Design the pinion shaft that drives the bending axis of a robot's wrist. Stations run forward from the rear face of its wheel.

- Wheel: module 2, 62 teeth, 20°, 16 mm wide, centre distance 82, ratio 3.1.
- A second wheel of the same size, on the same axis but another drive, turns at 19 to 35. The pinion goes in from behind, past both wheels, with its bearings already on.
- Bearings: 6004 (20 × 42) at −47 to −35; 6003 (17 × 35) at 38 to 48.
- Lip seal for 20 mm at −57 to −50, fitted over the rear end.
- Drive sleeve: internal spline, module 0.8, 20°, 22 teeth, shift +0.375, bore 17.5, at −138 to −114. It is pushed on blind, and must slide.
- 12 N m peak, 6,800 rpm, in oil.
- Volume: 1,000 a year.

The ratio gives 20 teeth. They are 18 mm wide, 1 mm over the wheel at each side, and stop 2 mm before the second wheel. There the shaft drops to 22 mm and clears that wheel by 7.

Gear, seats and spline are one piece, 195 mm long, so nothing can slip. From the rear, each diameter lets the next part pass: a spline of 19.8 mm, the seal's and bearing's 20, then a 26 mm shoulder. A pointed nose finds the sleeve. A 16 mm neck behind the spline lies below its root, so the hob runs out freely. The neck ends at a 20 mm shoulder, which would cut the seal's lip if it were square, so a 20° ramp, 3 mm long, leads the lip up from 17.8 mm. The spline's bare teeth would cut it too: a thin fitting sleeve covers them while the seal goes on.

At 12 N m the teeth carry 600 N, about 60 MPa at the root. Wear and noise matter more, at 14 m/s, hence 16MnCr5: turned, hobbed, case-hardened, and ground on flanks and seats.

The part in CadQuery (millimetres):

```python
"""A5 pinion, for the bending axis; A4 is the other drive. z runs forward from the shaft's rear end: the wheel's rear face, the brief's zero, lies at z = 148."""

import math
import cadquery as cq


def polar(radius, angle):
    return radius * math.cos(math.radians(angle)), radius * math.sin(math.radians(angle))


SLIP, SNUG = 0.04, 0.012  # play of spigots; interference of bearing seats (k5)
WRIST_MODULE, WRIST_TEETH = 2, (20, 62)
BEARINGS = {"6003": (17, 22.8, 35, 10)}  # bore, inner ring, outside, width
PRESSURE_ANGLE, BACKLASH, EDGE = 20, 0.12, 0.5
RAMP = (1.1, 3)  # 20 degrees, on a shoulder that passes a seal
SHAFT = 20


def gap_angle(r, module, teeth, shift=0, backlash=BACKLASH):
    """Half the gap between two involute teeth at that radius."""
    pitch, pressure = module * teeth / 2, math.radians(PRESSURE_ANGLE)
    involute = lambda r: math.tan(a := math.acos(min(pitch * math.cos(pressure) / r, 1))) - a
    return math.degrees(((math.pi / 2 - 2 * shift * math.tan(pressure)) * module + backlash) / 2 / pitch + involute(r) - involute(pitch))


def cut_teeth(body, module, teeth, start, end, shift=0, backlash=BACKLASH):
    """Involute gaps, with a tooth on +x."""
    pitch = module * teeth / 2
    base, root, tip = pitch * math.cos(math.radians(PRESSURE_ANGLE)), pitch + (shift - 1.25) * module, pitch + (shift + 1) * module + 0.2
    half_gap = lambda r: gap_angle(r, module, teeth, shift, backlash)
    foot = max(base, root + 0.3 * module)
    flank = [polar(r, half_gap(r)) for r in (foot, (foot + tip) / 2, tip)]
    floor = polar(root, half_gap(foot) - math.degrees(0.22 * module / root))
    other = [(x, -y) for x, y in flank]
    gap = (
        cq.Workplane("XY", origin=(0, 0, start))
        .moveTo(*floor)
        .lineTo(*flank[0])
        .threePointArc(flank[1], flank[2])
        .lineTo(*other[2])
        .threePointArc(other[1], other[0])
        .lineTo(floor[0], -floor[1])
        .close()
        .extrude(end - start)
    )
    gaps = [gap.rotate((0, 0, 0), (0, 0, 1), (k + 0.5) * 360 / teeth).val() for k in range(teeth)]
    return body.cut(cq.Workplane(obj=cq.Compound.makeCompound(gaps)))


PINION_END = 684
CASE_FLOOR = 797
CASE_FRONT = 870
WHEEL_X = 832
PINION_STUB = BEARINGS["6003"][0]  # that bearing is small enough to pass the wheels
SPLINE = dict(module=0.8, teeth=22, shift=0.375)
SPLINE_TIP = 19.8
SPLINE_Z, SPLINE_PLAY, SPLINE_NECK = (10, 34), 0.04, 16

start, end = WHEEL_X - 1 - PINION_END, WHEEL_X + 17 - PINION_END
floor, front = CASE_FLOOR - PINION_END, CASE_FRONT - PINION_END
neck_end = SPLINE_Z[1] + 14
tip = WRIST_MODULE * (WRIST_TEETH[0] + 2) / 2
journal, seat, stub = (SHAFT - SLIP) / 2, (SHAFT + SNUG) / 2, (PINION_STUB + SNUG) / 2
rise, run = RAMP

profile = [
    (0, 0),
    (4, 0),
    (SPLINE_NECK / 2, SPLINE_Z[0] - 3),
    (SPLINE_TIP / 2, SPLINE_Z[0]),
    (SPLINE_TIP / 2, SPLINE_Z[1]),
    (SPLINE_NECK / 2, SPLINE_Z[1]),
    (SPLINE_NECK / 2, neck_end),
    (journal - rise, neck_end),  # leads the seal's lip up from the neck; a fitting sleeve covers the spline
    (journal, neck_end + run),
    (journal, 76),
    (seat, 76),
    (seat, floor),
    (13, floor),
    (13, start),
    (tip, start),
    (tip, end),
    (11, end),
    (11, front),
    (stub, front),
    (stub, front + 9 - EDGE),
    (stub - EDGE, front + 9),
    (0, front + 9),
]

pinion = cq.Workplane("XZ").polyline(profile).close().revolve(360, (0, 0, 0), (0, 1, 0))
pinion = cut_teeth(pinion, WRIST_MODULE, WRIST_TEETH[0], start, end)
pinion = cut_teeth(pinion, start=0, end=SPLINE_Z[1], backlash=SPLINE_PLAY, **SPLINE)

result = pinion
```
